Design the forearm of a hollow-wrist welding robot, 300 a year. Datum is the roll reducer's output face: 97 mm pilot, twelve M5 threads on 72 mm. The wrist's bending axis lies 455 mm ahead. The wrist is 120 mm wide, needs support on both sides, and bends 130° up and down.

On its left, seen from the front, a reducer, 63 mm at the nose, is fixed by six M4 screws on 71 mm; on its right a 6812 bearing (60 x 78 x 10) sits 64 to 74 mm from the centre plane.

Two servo motors, 60 mm square and up to 128 mm long, each drive one side by a belt. Belt centres are 287.5 mm (left) and 377.5 mm (right), and the motors, each on a plate of 96 x 81 mm with four M4 screws on 80 x 52 mm, must slide 4 mm. A 19 mm torch cable comes through the root and needs room to bow. A liner for it and the motors' leads runs back through the roll reducer; its flange, 60 mm wide and 2.5 mm thick, and a 1.5 mm shim lie in the root, against the output face. The wrist, torch and payload weigh 15.5 kg. Spatter and dust are constant.

A wrist held on both sides, with a cable down the middle, asks for a fork. It is one A356 sand casting, light for the joints behind it, and cores form the rooms that a welded part would need many plates for.

The slot is 126 mm wide, 3 mm clear of the wrist each side. A bridge ties the cheeks on top, 6.4 mm thick beside them and 7.7 mm in the middle. It stops 160 mm short of the bending axis so that the wrist can fold up; below, the slot is open for the cable's bow.

Each cheek's outside is a shallow belt room with a raised rim for a cover. Both motors lie across the slot, above the cable, in windows through the cheeks. The machined pads round the windows are 7 mm thick and let the motor plates slide.

The right cheek thickens to a boss round the bearing. Reducer and bearing seats share one axis and are bored in one set-up. The root has a 97 mm recess, a 60 mm step for the liner's flange and a 52 mm passage.

CAD program (CadQuery, mm):

```python
"""Forearm. -y is forward, z up, and +x right as seen from the front. The origin lies on the roll axis, 175 mm behind the roll reducer's output face.
J4 is the roll, J5 the wrist's bend and J6 the turn of the tool."""

import math
import cadquery as cq

FOREARM_LENGTH = 630  # from the origin to the wrist's bending axis
PITCH = {3: 0.5, 4: 0.7, 5: 0.8, 6: 1, 8: 1.25, 10: 1.5, 12: 1.75}  # ISO 261 coarse
CLEAR = {3: 3.4, 4: 4.5, 5: 5.5, 6: 6.6, 8: 9, 10: 11}  # ISO 273 medium
CORE = {3: 2.5, 4: 3.3, 5: 4.2, 6: 5, 8: 6.8, 10: 8.5, 12: 10.2}  # tap drills
BOND = 0.02
LEAD = 0.5
DRAFT, BLEND = 1.2, 8  # sand castings
SLOPE = math.tan(math.radians(DRAFT))
STOCK = 3  # on cast faces that are machined


class Holes:
    """kind: "tap", "through tap", "clear", "pin" (reamed to its floor), "plug" (for a taper plug M10x1)"""

    def __init__(self, face, points, size, depth, kind):
        self.face, self.points, self.size, self.depth, self.kind = face, points, size, depth, kind


class Seat:
    """A stepped bore: (diameter, depth of its floor), widest first."""

    def __init__(self, face, steps):
        self.face, self.steps = face, steps


def left(x, y=0, z=0):
    return cq.Plane((x, y, z), (0, -1, 0), (-1, 0, 0))


def right(x, y=0, z=0):
    return cq.Plane((x, y, z), (0, 1, 0), (1, 0, 0))


def front(y, x=0, z=0):
    return cq.Plane((x, y, z), (1, 0, 0), (0, -1, 0))


def back(y, x=0, z=0):
    return cq.Plane((x, y, z), (-1, 0, 0), (0, 1, 0))


def top(z, x=0, y=0):
    return cq.Plane((x, y, z), (1, 0, 0), (0, 0, 1))


def under(z, x=0, y=0):
    return cq.Plane((x, y, z), (1, 0, 0), (0, 0, -1))


def polar(r, degrees):
    return r * math.cos(math.radians(degrees)), r * math.sin(math.radians(degrees))


def ring(d, count, start=0):
    return tuple(polar(d / 2, start + 360 * k / count) for k in range(count))


def grid(dx, dy, x=0, y=0):
    return tuple((x + i * dx / 2, y + j * dy / 2) for i, j in ((1, 1), (-1, 1), (-1, -1), (1, -1)))


def flipped(points):
    """The same points, seen from the other side."""
    return tuple((-u, v) for u, v in points)


def zero_mark(face):
    """At the home pose the two marks of a joint stand side by side, and a gauge's pins drop into both."""
    return Holes(face, ((0, 0),), 4, 6, "pin")


def pad(u0, u1, v0, v1, r):
    """A rounded rectangle, as the circles (u, v, radius) that its outline wraps anticlockwise."""
    return ((u1 - r, v0 + r, r), (u1 - r, v1 - r, r), (u0 + r, v1 - r, r), (u0 + r, v0 + r, r))


def wrap(circles, grow=0):
    """The outline that wraps circles (u, v, radius) anticlockwise, as arcs (start, middle, end) joined by tangents."""
    circles = [(u, v, r + grow) for u, v, r in circles]
    normals = [math.atan2(v2 - v1, u2 - u1) - math.acos((r1 - r2) / math.hypot(u2 - u1, v2 - v1)) for (u1, v1, r1), (u2, v2, r2) in zip(circles, circles[1:] + circles[:1])]
    arcs = []
    for k, (u, v, r) in enumerate(circles):
        first, sweep = normals[k - 1], (normals[k] - normals[k - 1]) % math.tau
        arcs.append(tuple((u + r * math.cos(first + f * sweep), v + r * math.sin(first + f * sweep)) for f in (0, 0.5, 1)))
    return arcs


def outline(circles, face="XY", grow=0):
    """That outline as a closed wire on a face."""
    arcs = wrap(circles, grow)
    wire = cq.Workplane(face).moveTo(*arcs[0][0])
    for (_, middle, b), (c, *_) in zip(arcs, arcs[1:] + arcs[:1]):
        wire = wire.threePointArc(middle, b).lineTo(*c)
    return wire.close()


def along(circles, grow, count, first):
    """Evenly spaced points on an outline; the first lies so far from its start."""
    wire = outline(circles, grow=grow).val()
    spots = [wire.positionAt((first / wire.Length() + k / count) % 1) for k in range(count)]
    return tuple((round(p.x, 1), round(p.y, 1)) for p in spots)


def belt_centres(pitch, teeth, n1, n2):
    """The distance between two pulleys that an endless belt of so many teeth gives."""
    r1, r2, c = n1 * pitch / math.tau, n2 * pitch / math.tau, pitch * teeth / 2
    for _ in range(20):
        a = math.asin((r1 - r2) / c)
        c = (pitch * teeth - r1 * (math.pi + 2 * a) - r2 * (math.pi - 2 * a)) / (2 * math.cos(a))
    return c


WAVE_32 = {"out": 97, "out_pcd": 72, "out_count": 12, "out_screw": 5}
WAVE_17 = {"pcd": 71, "count": 6, "screw": 4, "nose": 63}
BEARING_6812 = {"bore": 60, "od": 78, "width": 10}
BELT_PITCH = 5
BELT = {"J5": (136, 22, 20), "J6": (172, 22, 20)}
SPAN = {j: belt_centres(BELT_PITCH, *BELT[j]) for j in BELT}


def out_ring(r):
    return ring(r["out_pcd"], r["out_count"], 90)


def case_ring(r):
    return ring(r["pcd"], r["count"], 180 / r["count"])


PLUG_D = 10
J4_OUT = -175  # the J4 reducer's output face
J5_Y = -FOREARM_LENGTH
SIDE = ((J5_Y, 0, 58), (-216, 10, 28), (-234, 68, 46), (-310, -700, 812))  # the outline of each side, in y and z
FORK_X, FLOOR_X, RIM_X, RIM_W = 63, 70, 80, 8  # inside of the fork; floor and rim of the belt rooms
BRIDGE_END, BRIDGE_T = -470, 6
ROOT_R, ROOT_BACK, ROOT_FRONT = 80, J4_OUT + 4, -188
CHIN = ((-440, -28, 30, -72, 72, 6, 0), (-340, -30, 40, -73, 73, 5, 0), (-270, -48, 55, -74, 74, 3.6, 0), (-220, -70, 70, -76, 76, 2.5, 0), (-178, -76, 76, -77, 77, 2, 0))
SLOT_END, SLOT_R = -216, 45  # the round end of the open underside
COVER_POINTS = along(SIDE, -6, 10, 82)
BELT_TURN = {"J5": 10.5, "J6": 8.5}  # each belt's slope from the J5 axis to its motor
WRIST_MOTOR = {j: (J5_Y + polar(SPAN[j], BELT_TURN[j])[0], polar(SPAN[j], BELT_TURN[j])[1]) for j in BELT_TURN}
MOTOR_PLATE = pad(-48, 48, -49, 32, 6)
MOTOR_PLATE_SLOTS = grid(80, 52)
SLIDE = 4
MOTOR_PAD = tuple((u + math.copysign(SLIDE / 2, u), v, r + 0.5) for u, v, r in MOTOR_PLATE)
MOTOR_WINDOW = pad(-33, 33, -46, 31.5, 9)
LINER_FLANGE = 60
LINER_FLANGE_T = 2.5
LINER_SHIM = {"bore": 48, "od": LINER_FLANGE, "width": 1.5}  # DIN 988: holds the liner's flange off the turning shaft
LINER_Y = J4_OUT - LINER_SHIM["width"]
ROOT_SEAT = Seat(back(ROOT_BACK), ((WAVE_32["out"], ROOT_BACK - J4_OUT), (LINER_FLANGE, ROOT_BACK - LINER_Y + LINER_FLANGE_T), (52, ROOT_BACK - ROOT_FRONT)))
ROOT_HOLES = Holes(front(ROOT_FRONT), out_ring(WAVE_32), WAVE_32["out_screw"], J4_OUT - ROOT_FRONT, "clear")
J5_CASE_SEAT = Seat(left(-FLOOR_X, J5_Y), ((WAVE_17["nose"], FLOOR_X - FORK_X),))
J5_CASE_THREADS = Holes(J5_CASE_SEAT.face, case_ring(WAVE_17), WAVE_17["screw"], FLOOR_X - FORK_X, "through tap")
EAR_X, EAR_R = 76, 46  # the boss of the support bearing
J5_BEARING_SEAT = Seat(right(EAR_X, J5_Y), ((BEARING_6812["od"] + BOND, EAR_X - FORK_X),))
COVER_THREADS = (Holes(right(RIM_X), COVER_POINTS, 4, 10, "tap"), Holes(left(-RIM_X), flipped(COVER_POINTS), 4, 10, "tap"))
MOTOR_FACE = {
    "J5": cq.Plane((-FLOOR_X, *WRIST_MOTOR["J5"]), (0, *polar(-1, BELT_TURN["J5"])), (-1, 0, 0)),
    "J6": cq.Plane((FLOOR_X, *WRIST_MOTOR["J6"]), (0, *polar(1, BELT_TURN["J6"])), (1, 0, 0)),
}
MOTOR_PLATE_THREADS = {j: Holes(face, MOTOR_PLATE_SLOTS, 4, FLOOR_X - FORK_X, "through tap") for j, face in MOTOR_FACE.items()}
FOREARM_MARKS = (zero_mark(top(ROOT_R - 1, 0, ROOT_BACK - 8)), zero_mark(under(-59, -FLOOR_X, J5_Y)))  # J4 and J5
HOLD_DOWN = ((-540, 20), (-250, 56))  # the casting is screwed down here while its sides are milled; the rear screw passes the J6 motor's window. Plugs then shut the holes
FOREARM_PLUGS = (Holes(left(-FLOOR_X - 2), flipped(HOLD_DOWN), PLUG_D, FLOOR_X + 2 - FORK_X, "plug"), Holes(right(FLOOR_X + 2), HOLD_DOWN[:1], PLUG_D, FLOOR_X + 2 - FORK_X, "plug"))


def revolved(profile, face):
    """Revolves (radius, height) points about the z of a face."""
    plane = cq.Plane(face.origin, face.xDir, face.yDir * -1)
    return cq.Workplane(plane).polyline(profile).close().revolve(360, (0, 0, 0), (0, 1, 0))


def bore(part, seat):
    """Cuts a stepped bore with a lead-in at each mouth."""
    points, level = [(0, 0)], 0
    for d, depth in seat.steps:
        points += [(d / 2 + LEAD, -level), (d / 2, -level - LEAD), (d / 2, -depth)]
        level = depth
    return part.cut(revolved(points + [(0, -level)], seat.face))


def drill(part, *patterns):
    """Cuts patterns of holes. Threads are drawn at their major diameter."""
    for h in patterns:
        cuts = [(CLEAR[h.size] if h.kind == "clear" else h.size, h.depth)]
        if h.kind == "tap":  # the drill goes three pitches past a blind thread
            cuts.append((CORE[h.size], h.depth + 3 * PITCH[h.size]))
        for d, depth in cuts:
            part = part.cut(cq.Workplane(h.face).pushPoints(h.points).circle(d / 2).extrude(-depth))
    return part


def boss(face, r, length, at=((0, 0),)):
    """Drafted round bosses that end on a face with radius r, and reach so far back from it."""
    cone = cq.Solid.makeCone(r, r + length * SLOPE, length, dir=cq.Vector(0, 0, -1))
    return cq.Workplane(face).pushPoints(at).eachpoint(lambda loc: cone.moved(loc), True)


def face_off(part, face, circles, height=12):
    """Machines all that stands above a face, within an outline or a radius."""
    area = outline(circles, face) if isinstance(circles, tuple) else cq.Workplane(face).circle(circles)
    return part.cut(area.extrude(height))


def cross_section(x, y0, y1, z0, z1, n, mid, slope):
    """The outline across X at x: y0 to y1 wide at height mid, z0 to z1 high. n: 2 an ellipse, 3 full, 6 nearly square. Both halves lean in from mid by slope, the draft."""
    y, half, edges = (y0 + y1) / 2, (y1 - y0) / 2, []
    for high in (z1 - mid, z0 - mid):
        lean = min(slope * abs(high), 0.6 * half)
        turns = [k * math.pi / 400 for k in range(401)]
        rise = [abs(math.sin(t)) ** (2 / n) if 0 < k < 400 else 0 for k, t in enumerate(turns)]
        fine = [cq.Vector(x, y + (half - lean * r) * math.copysign(abs(math.cos(t)) ** (2 / n), math.cos(t)), mid + high * r) for t, r in zip(turns, rise)]
        run = [0]
        for a, b in zip(fine, fine[1:]):
            run.append(run[-1] + (b - a).Length)
        points = [fine[0]]
        for k in range(1, 12):
            s = run[-1] * k / 12
            i = sum(length <= s for length in run) - 1
            points.append(fine[i] + (fine[i + 1] - fine[i]) * ((s - run[i]) / (run[i + 1] - run[i])))
        points.append(fine[-1])
        ways = [cq.Vector(0, -lean, way * high).normalized() * (run[-1] / 12) for way in (1, -1)]
        edges.append(cq.Edge.makeSpline(points, tangents=ways, parameters=[float(k) for k in range(13)], scale=False))
    return cq.Wire.assembleEdges(edges)


def even(rows):
    """Rows at even steps, on curves that pass through the given ones and never overshoot them: a loft through uneven sections bulges."""
    steps = [math.hypot(b[0] - a[0], max(abs(v - u) for u, v in zip(a[1:5], b[1:5]))) for a, b in zip(rows, rows[1:])]
    rates = [[(v - u) / h for u, v in zip(a, b)] for a, b, h in zip(rows, rows[1:], steps)]
    slopes = [rates[0], *([2 * p * q / (p + q) if p * q > 0 else 0 for p, q in zip(a, b)] for a, b in zip(rates, rates[1:])), rates[-1]]
    out, count = [], min(max(round(sum(steps) / 15), 20), 40)
    for i in range(count):
        s, k = i * sum(steps) / (count - 1), 0
        while k < len(steps) - 1 and s > steps[k]:
            s, k = s - steps[k], k + 1
        t, h = s / steps[k], steps[k]
        out.append([(1 + 2 * t) * (1 - t) ** 2 * a + t * (1 - t) ** 2 * h * p + t * t * (3 - 2 * t) * b + t * t * (t - 1) * h * q for a, b, p, q in zip(rows[k], rows[k + 1], slopes[k], slopes[k + 1])])
    return out


def body(rows, at, draft=1.5):
    """A smooth solid along X through rows (x, y0, y1, z0, z1, n, mid). at: where X, Y and Z lie."""
    rows = even(rows)
    near = [(rows[max(k - 1, 0)], rows[min(k + 1, len(rows) - 1)]) for k in range(len(rows))]
    steep = [min(math.hypot(1, max(abs(b[1] - a[1]), abs(b[2] - a[2])) / (b[0] - a[0])), 4) for a, b in near]
    return cq.Solid.makeLoft([cross_section(*r, math.tan(math.radians(draft)) * s).moved(cq.Location(at)) for r, s in zip(rows, steep)])


LENGTHWISE = cq.Plane((0, 0, 0), (0, 1, 0), (1, 0, 0))  # rows run back; across is up; the mould opens along x


def drafted(x0, grow0, x1, grow1):
    """A solid between two outlines of the side, at x0 and x1."""
    wires = [outline(SIDE, right(x), grow).val() for x, grow in ((x0, grow0), (x1, grow1))]
    return cq.Workplane(obj=cq.Solid.makeLoft(wires, True))


def cored(seat, step=-1):
    """The diameter that a bore is cast with."""
    return round(seat.steps[step][0]) - 2 * STOCK


# the outside of the casting
half = drafted(0, RIM_X * SLOPE, RIM_X + STOCK, -STOCK * SLOPE)
sides = half.union(half.mirror("YZ"))
chin = body(CHIN, LENGTHWISE)
old_edges = cq.Compound.makeCompound(sides.edges().vals() + chin.Edges())


def is_seam(edge):
    """Whether an edge arose where the chin meets the sides."""
    return old_edges.distance(cq.Vertex.makeVertex(*edge.positionAt(0.5).toTuple())) > 0.001


forearm = sides.union(cq.Workplane(obj=chin)).edges().filter(is_seam).fillet(BLEND)
forearm = forearm.union(revolved([(0, STOCK), (ROOT_R - 1, STOCK), (ROOT_R - 1, -20), (ROOT_R - 8, -30), (0, -30)], back(ROOT_BACK)))

# the belt room, with a boss for each cover screw
pocket = (
    drafted(FLOOR_X + 2, -RIM_W - 1, FLOOR_X + 22, -RIM_W - 1 + 20 * SLOPE)
    .cut(boss(right(RIM_X + 20), 5.5, 32, COVER_POINTS))
    .cut(boss(right(EAR_X + STOCK, J5_Y), EAR_R, 12))
)
forearm = forearm.cut(pocket).cut(pocket.mirror("YZ"))

# between the sides, under the bridge
room = outline(SIDE, right(0), -BRIDGE_T).extrude(FORK_X, both=True)
# open below
room = room.union(cq.Workplane(top(-110)).moveTo(0, SLOT_END - 260).rect(2 * FORK_X, 520).extrude(140).edges("|Z and >Y").fillet(SLOT_R))
# open above, ahead of the bridge
room = room.union(cq.Workplane(top(0)).moveTo(0, BRIDGE_END - 133).rect(2 * FORK_X, 266).extrude(130).edges("|Z and >Y").fillet(30))
# the way to the ring of screws
room = room.union(revolved([(0, 0), (56, 0), (65, 9), (62, 40), (62, 92), (0, 92)], front(ROOT_FRONT - STOCK)))
room = room.union(cq.Workplane(back(ROOT_FRONT - 20)).circle(cored(ROOT_SEAT) / 2).extrude(70))
for seat in (J5_CASE_SEAT, J5_BEARING_SEAT):
    room = room.union(cq.Workplane(seat.face).circle(cored(seat) / 2).extrude(20, both=True))
for face in MOTOR_FACE.values():
    room = room.union(outline(MOTOR_WINDOW, face, -STOCK).extrude(12, both=True))
forearm = forearm.cut(room)

# machining
forearm = face_off(forearm, back(ROOT_BACK), ROOT_R + 2)
forearm = face_off(forearm, front(ROOT_FRONT), 43, 5)
for side in (right(RIM_X), left(-RIM_X)):
    forearm = face_off(forearm, side, 900)
forearm = face_off(forearm, J5_CASE_SEAT.face, EAR_R + 1)
forearm = face_off(forearm, J5_BEARING_SEAT.face, EAR_R + 1)
for face in MOTOR_FACE.values():
    forearm = face_off(forearm, face, MOTOR_PAD)
    forearm = forearm.cut(outline(MOTOR_WINDOW, face).extrude(-8))
for seat in (ROOT_SEAT, J5_CASE_SEAT, J5_BEARING_SEAT):
    forearm = bore(forearm, seat)
forearm = drill(forearm, ROOT_HOLES, J5_CASE_THREADS, *COVER_THREADS, *MOTOR_PLATE_THREADS.values(), *FOREARM_PLUGS, *FOREARM_MARKS)

result = forearm
```
